Turning this part spreads two arms of a bolt cutter's handle head to take up wear at the cutting edges. Measure along its axis from the floor of a blind seat, 5 mm in diameter and 2 mm deep, in the inner arm. The gap between the arms ends at 8 mm, and the outer arm, tapped M6 × 1, runs from there to 23.5 mm. Outside it lie a spring washer 1.6 mm thick and a thin M6 nut 3 mm high, which lock the setting. During a cut the arms squeeze the part endwise with up to 13 kN. The user turns it by a third of a turn with a 6 mm open-ended spanner while another spanner holds the nut. It is used outdoors and oiled weekly; 50,000 a year are wanted.

The load is pure compression, and all of it passes through the point. At 4.8 mm in diameter it enters the 5 mm seat freely and carries 13,000 / 18.1 = 718 MPa. That calls for a hardened alloy steel, so I use 42CrMo4 at 44 HRC, blackened.

The point is 8 mm long and spans the seat and the gap, so the thread starts where the tapped arm does. The thread runs on to 31 mm. The nut's outer face is at 28.1 mm, which leaves room for the third of a turn.

Point and head are formed cold and the thread is rolled. The head is a 6 mm square, 5.5 mm high, trimmed from a round upset, which leaves its corners rounded. Washer and nut must go on from the point before the screw enters the arm.

The model, in CadQuery:

```python
"""Adjusting screw."""

import cadquery as cq

SCREW_D, SCREW_PITCH, SCREW_L, POINT_D, POINT_L, SQUARE_AF, SQUARE_H = 6, 1, 32, 4.8, 8, 6, 5.5


def rolled_d(d, pitch):
    """The diameter that a thread is rolled from; it stays as a neck behind the thread."""
    return d - 0.65 * pitch


top, neck, run_out = SCREW_L + SQUARE_H, rolled_d(SCREW_D, SCREW_PITCH) / 2, SCREW_L - SCREW_PITCH
profile = [
    (0, 0), (POINT_D / 2, 0), (POINT_D / 2, POINT_L), (SCREW_D / 2, POINT_L), (SCREW_D / 2, run_out), (neck, run_out), (neck, SCREW_L),
    (SQUARE_AF * 2 / 3, SCREW_L), (SQUARE_AF * 2 / 3, top - 0.6), (SQUARE_AF / 2, top), (0, top),
]
square = cq.Workplane("XY").rect(SQUARE_AF, SQUARE_AF).extrude(top)
screw = (
    cq.Workplane("XZ")
    .polyline(profile).close()
    .revolve(360, (0, 0, 0), (0, 1, 0))
    .intersect(square)
)

result = screw
```
